We need the body of a robot's wrist, which pitches in the forearm's fork and carries the tool drive. Datum is where pitch axis (y) and tool axis (x, forward is −x) cross at right angles; z is up.

- Two equal reducers, one per axis: 58 mm flange, 3 mm thick, on a 42 mm body reaching 15.5 mm inward; six M3 screws on 50 mm. Flange seats at y 25 and x −55.
- Two steel bearing sleeves, 20 mm seats: y −18 to −23, and x −25 to −31. The second has a 23.6 mm collar ahead of its seat.
- Bevel gears under 20 mm across mesh at the datum.
- Fork faces: y 32 and y −24. Beyond 35 mm from the pitch axis, the second steps back to y −31.
- A 4 mm setting pin enters from −y, 21.5 mm below the axis. The tool flange's zero is read by eye from above.

Gears run in grease, renewed without dismantling. Peak torque: pitch 11 N·m, tool 8.3 N·m. 1,500 yearly.

The body is a gravity die casting in A356. One sand core forms both crossing bores, where steel cores would have to be drawn in two directions. Milling from five sides follows, then paint.

Each reducer sits in a 42 mm bore, 16 mm deep, and each sleeve in a 20 mm bore on the same axis. The 20 mm bores also let the gears pass. At 11 N·m, each of the six M3 screws on the pitch side carries 11 / 0.025 / 6 = 73 N.

Across the fork the body runs from y −23 to y 31, 1 mm clear of each face. The barrel is 52 mm across, which leaves 5 mm round the reducer's bore. It widens to a 70 mm disc that houses the pitch reducer's flange. The nose is 59 mm across, just covers the other flange, and reaches full width only 40 mm out, past the fork's boss, which ends at 35 mm.

M4 plugs above and below open into the gear room: new grease goes in at one and old grease leaves at the other. A 1.5 mm dot on top of the nose marks the flange's zero.

CAD program (CadQuery, mm):

```python
"""Wrist."""

import math
import cadquery as cq

DRAFT = 1.5  # degrees, dies and moulds
PITCH = {3: 0.5, 4: 0.7}
ORIGIN_PIN = 4  # an axis is at its origin when this pin passes the reamed holes of both links
BARREL_R, DISC_R, WRIST_NOSE_R, WRIST_NEAR, WRIST_FAR = 26, 35, 29.5, -23, 31
PITCH_SEAT, FLANGE_SEAT = 25, -55
CUP_FLANGE, CUP_START, CUP_BOLTS, CUP_SCREW, CUP_BODY = 58, 15.5, 50, 3, 42  # the short, light series of size 11 units
B6804_BORE = 20


def lean(length):
    """What the draft takes off over a length."""
    return abs(length) * math.tan(math.radians(DRAFT))


def section(*corners):
    """The sketch of a section with corners (x, y), or (x, y, blend)."""
    points = [corner[:2] for corner in corners]
    sketch = cq.Sketch().polygon([*points, points[0]])
    for x, y, blend in [corner for corner in corners if len(corner) == 3]:
        sketch = sketch.reset().vertices(cq.selectors.NearestToPointSelector((x, y, 0))).fillet(blend)
    return sketch.reset()


def tapped(holes, d, depth):
    """Tapped holes at the points of a workplane, with the drill that goes before the tap."""
    thread = holes.circle(d / 2).extrude(depth)
    drill = holes.circle((d - PITCH[d]) / 2).extrude(depth + 2 * PITCH[d])
    return thread.union(drill)


PITCH_ORIGIN = -21.5  # below the pitch axis
SLEEVE_SEAT = -31
MARK_D, MARK_DEPTH = 1.5, 0.3  # the dots on the wrist's nose and the flange's rim line up at the flange's origin

# Skin
barrel = (
    cq.Workplane("XY")
    .placeSketch(section((0, WRIST_NEAR), (BARREL_R, WRIST_NEAR), (BARREL_R, 15, 12), (DISC_R, 22, 2),
                         (DISC_R, WRIST_FAR), (0, WRIST_FAR)))
    .revolve(360, (0, 0, 0), (0, 1, 0))
)
nose = (
    cq.Workplane("XY")
    .placeSketch(section((-10, 0), (-10, 21), (-34, 21), (-40.3, WRIST_NOSE_R, 2),
                         (FLANGE_SEAT, WRIST_NOSE_R), (FLANGE_SEAT, 0)))
    .revolve(360, (0, 0, 0), (1, 0, 0))
)
inset = lean(24)
neck_root = cq.Sketch().rect(48, 44).vertices().fillet(13)
neck_top = cq.Sketch().rect(48 - 2 * inset, 44 - 2 * inset).vertices().fillet(13 - inset)
neck = (
    cq.Workplane("XY", origin=(-24, 0, 0))
    .placeSketch(neck_root, neck_top.moved(cq.Location(cq.Vector(0, 0, 24))))
    .loft(ruled=True)
    .faces(">Z").edges().fillet(12)
)
wrist = barrel.union(nose).union(neck).union(neck.mirror("XY"))

# The crossing bores of the two reducers
flange_r, body_r, sleeve_r = (CUP_FLANGE + 1) / 2, CUP_BODY / 2, B6804_BORE / 2
pitch_end = PITCH_SEAT - CUP_START - 0.5
pitch_bore = (
    cq.Workplane("XY")
    .polyline([
        (0, WRIST_FAR),
        (flange_r + 0.5, WRIST_FAR), (flange_r, WRIST_FAR - 0.5), (flange_r, PITCH_SEAT),  # room for the reducer's flange
        (body_r + 0.5, PITCH_SEAT), (body_r, PITCH_SEAT - 0.5), (body_r, pitch_end),  # pitch reducer seat
        (sleeve_r, pitch_end), (sleeve_r, pitch_end + 0.5 - 35),  # sleeve of the cross shaft
        (0, pitch_end + 0.5 - 35),
    ])
    .close()
    .revolve(360, (0, 0, 0), (0, 1, 0))
)
flange_end = FLANGE_SEAT + CUP_START + 0.5
flange_bore = (
    cq.Workplane("XY")
    .polyline([
        (FLANGE_SEAT, 0),
        (FLANGE_SEAT, body_r + 0.5), (FLANGE_SEAT + 0.5, body_r), (flange_end, body_r),  # flange reducer seat
        (flange_end, 12.5), (SLEEVE_SEAT, 12.5),  # room for the sleeve's collar
        (SLEEVE_SEAT, sleeve_r + 0.3), (SLEEVE_SEAT + 0.3, sleeve_r), (SLEEVE_SEAT + 28, sleeve_r),  # sleeve of the flange shaft
        (SLEEVE_SEAT + 28, 0),
    ])
    .close()
    .revolve(360, (0, 0, 0), (1, 0, 0))
)
wrist = wrist.cut(pitch_bore).cut(flange_bore)

# Screws of the pitch reducer and the flange reducer
for plane, origin in (("XZ", (0, PITCH_SEAT, 0)), ("YZ", (FLANGE_SEAT, 0, 0))):
    holes = cq.Workplane(plane, origin=origin).polarArray(CUP_BOLTS / 2, 0, 360, 6)
    wrist = wrist.cut(tapped(holes, CUP_SCREW, 8))

# Origin, reamed
origin_hole = cq.Workplane("XZ", origin=(0, WRIST_NEAR, PITCH_ORIGIN))
wrist = wrist.cut(origin_hole.circle(ORIGIN_PIN / 2).extrude(-6))
wrist = wrist.cut(origin_hole.circle((ORIGIN_PIN - 0.2) / 2).extrude(-7))

# Grease plugs; the lower one lets the old grease out
plug = cq.Workplane("XY", origin=(0, 3, BARREL_R - 1))
grease = (
    plug.circle(8 / 2).extrude(2)
    .union(plug.circle(4 / 2).extrude(-7.5))
    .union(plug.circle(3.3 / 2).extrude(-17))
)
wrist = wrist.cut(grease).cut(grease.mirror("XY"))

# Origin mark
mark = cq.Workplane("XY", origin=(FLANGE_SEAT + 3, 0, WRIST_NOSE_R)).circle(MARK_D / 2).extrude(-MARK_DEPTH)
wrist = wrist.cut(mark)

result = wrist
```
